Design the right front suspension arm of a robot mower. Measure outward from the machine's centre line and up from the axle.

- Pivot: at 14 mm, height 0. Polymer bush 10 mm across, 25 mm long, in a channel 27 mm wide.
- Wheel shaft: 15 mm, height 0; it ends at 90 mm and is gripped from there to 117 mm. A separate cap, from 81 to 117 mm, closes it from below with four M4 screws, at 99 ± 11 mm and 12.5 mm fore and aft.
- Spring: 20 mm across, on a rubber seat centred 14.6 mm behind the axle at 100 mm, resting at height 11. The seat has a 5 mm peg 21.5 mm behind the axle.
- Lift-sensor magnet: 6 × 3 mm, at 46 mm, top at height 8.
- A rubber boot grips the arm at 78 to 80 mm. Under its lip a glued rubber grommet, 3 mm thick, fills the lead's slot.
- The motor lead, with plugs 9.5 mm across, runs from the shaft and leaves upward near 29 mm.

Worst load: 324 N upward at 198 mm, with a stop at 32 mm. Outdoors; 100,000 a year.

The lead wants a channel and the load wants depth, so the arm is a 26 × 16 mm beam, hollow from below. Die casting in A380 forms both at once. Bush bore and threads are finished afterwards.

The side walls are about 4.5 mm and the roof 3 mm. The worst section is at the stop, where the roof also has the 11 mm slot for the lead: 324 N × 166 mm / 414 mm³ = 130 MPa, against about 160. The slot lets the 9.5 mm plugs through.

At the shaft the separate cap takes the place of the lower half, so the beam loses its depth there. A raised back, 13 mm above the axle, makes up for it and runs on between the screws. The boot grips this taller section.

An ear behind the clamp, 11 mm high, carries the spring's seat and has a tapered hole for its peg. A shallow round pocket takes the magnet.

CAD program (CadQuery, mm):

```python
"""Right arm."""

from math import atan2, radians, tan
import cadquery as cq

SHAFT_D = 15
CLAMP_Y, CLAMP_LENGTH, CLAMP_SCREW = 99, 36, (12.5, 11)
PLUG_WAY = 11  # width of the slots that pass the motor lead's plugs, which are 9.5 across
PIVOT_Y = 14
ARM_WIDTH = 26
ARM_DEPTH = 16
LIFT_SENSOR_Y = 46
ARM_NECK, ARM_SLOT = 13, 7  # top of the arm where it runs into the clamp, and of the cable slot under it, from the axle
STRUT_Y = 100


def block(x0, x1, y0, y1, z0, z1, draft, radius=0):
    """A block from z0 to z1; it narrows by the draft angle on the way."""

    def outline(by):
        sketch = cq.Sketch().rect(x1 - x0 - 2 * by, y1 - y0 - 2 * by)
        return sketch.vertices().fillet(radius - by) if radius else sketch

    top = outline(abs(z1 - z0) * tan(radians(draft))).moved(cq.Location((0, 0, z1 - z0)))
    return (
        cq.Workplane(origin=((x0 + x1) / 2, (y0 + y1) / 2, z0))
        .placeSketch(outline(0), top)
        .loft(ruled=True)
    )


def peg(x, y, z0, z1, d, draft):
    """A round boss or hole, d across at z0, that narrows by the draft angle toward z1."""
    height = abs(z1 - z0)
    return cq.Workplane(obj=cq.Solid.makeCone(
        d / 2, d / 2 - height * tan(radians(draft)), height,
        cq.Vector(x, y, z0), cq.Vector(0, 0, 1 if z1 > z0 else -1),
    ))


CLAMP_FLANGE = 7
SEAT_PEG = (-21.5, STRUT_Y)

# Built about the front axle's line: x = 0 and z = 0 on it.
w, h, half = ARM_WIDTH / 2, ARM_DEPTH / 2, CLAMP_LENGTH / 2
end = CLAMP_Y - half

r = h - 0.01
side = (
    cq.Workplane("YZ", origin=(-w, 0, 0))
    .moveTo(end, -h)
    .lineTo(end, h)
    .lineTo(PIVOT_Y - h + r, h)
    .tangentArcPoint((PIVOT_Y - h, h - r), relative=False)
    .lineTo(PIVOT_Y - h, r - h)
    .tangentArcPoint((PIVOT_Y - h + r, -h), relative=False)
    .close()
    .extrude(2 * w)
)
arm = (
    block(-w, w, 0, end - 0.5, 0, h, 1.5)
    .union(block(-w, w, 0, end - 0.5, 0, -h, 1.5))
    .intersect(side)
    .union(block(-w + 0.1, w - 0.1, end - 3, end + 4, 0, h - 0.1, 1.5))
)

# A half barrel with two flanges
barrel = (
    cq.Workplane("XZ", origin=(0, end, 0))
    .circle(11)
    .extrude(-CLAMP_LENGTH)
    .intersect(block(-12, 12, end + 0.01, end + CLAMP_LENGTH - 0.01, 0, 12, 1.5))
)
clamp = block(-17.5, 17.5, end, end + CLAMP_LENGTH, 0, CLAMP_FLANGE, 2, 4).union(barrel)
arm = arm.union(clamp)


def neck_outline(by):
    """Passes between the clamp's screws."""
    slip = by * tan(atan2(4, 2) / 2)
    edge = [
        (w - by, end - 12 + by),
        (w - by, end + 2.5 - slip),
        (w - 4 - by, end + 4.5 - slip),
        (w - 4 - by, end + 15 - by),
    ]
    return edge + [(-x, y) for x, y in reversed(edge)]


# stiffens the neck, where the cap takes the lower half's place
back = (
    cq.Workplane("YZ", origin=(-w, 0, 0))
    .polyline([(end - 10.5, h - 1), (end - 4, ARM_NECK), (end + 8, ARM_NECK), (end + 14, h - 1)])
    .close()
    .extrude(2 * w)
    .edges("|X").edges(">Z").edges("<Y").fillet(2)
    .edges("|X").edges(">Z").edges(">Y").fillet(6)
)
neck = (
    cq.Workplane("XY")
    .polyline(neck_outline(0))
    .close()
    .workplane(offset=ARM_NECK + 1)
    .polyline(neck_outline((ARM_NECK + 1) * tan(radians(1.5))))
    .close()
    .loft(ruled=True)
)
arm = arm.union(back.intersect(neck))

# rounds the step under it
step = (
    cq.Workplane("XY", origin=(0, end - 0.25, 0))
    .box(2 * w - 0.2, 1.5, 2)
    .cut(cq.Workplane("YZ", origin=(-w, end + 0.5, -1)).circle(1).extrude(2 * w))
)
arm = arm.union(step)

# ear under the spring
arm = arm.union(block(-26.5, -5, STRUT_Y - 7.5, STRUT_Y + 6.5, 0, 11, 1.5, 4))

arm = (
    arm
    .cut(block(-w + 4.4, w - 4.4, PIVOT_Y + h + 1, end - 3.5, -h, h - 3, 2, 2))
    .cut(block(-PLUG_WAY / 2, PLUG_WAY / 2, end - 6, end + 5, -h, ARM_SLOT, 2))
    .union(peg(0, LIFT_SENSOR_Y, h - 2, h - 5, 10, 5))  # seat of the lift sensor's magnet
    .cut(peg(0, LIFT_SENSOR_Y, h - 3, h, 6.1, -3))
    .cut(cq.Workplane("XZ", origin=(0, end + 3, 0)).circle(SHAFT_D / 2).extrude(-(120 - end - 3)))
    .cut(block(-PLUG_WAY / 2, PLUG_WAY / 2, PIVOT_Y + h + 2, PIVOT_Y + h + 13, 0, h, -2, 3))
    .cut(peg(*SEAT_PEG, 0, 11, 4.6, -2))
    .cut(block(-17.2, -10.2, STRUT_Y - 4.8, STRUT_Y + 3.8, 0, 7.5, 3, 1.5))
    .cut(cq.Workplane("YZ", origin=(-w - 1, PIVOT_Y, 0)).circle(5).extrude(2 * w + 2))
)

# M4 threads
screws = (
    cq.Workplane("XY", origin=(0, CLAMP_Y, 0))
    .rarray(2 * CLAMP_SCREW[0], 2 * CLAMP_SCREW[1], 2, 2)
    .circle(2)
    .extrude(CLAMP_FLANGE + 5)
)
arm = arm.cut(screws)

result = arm.mirror("XZ")
```
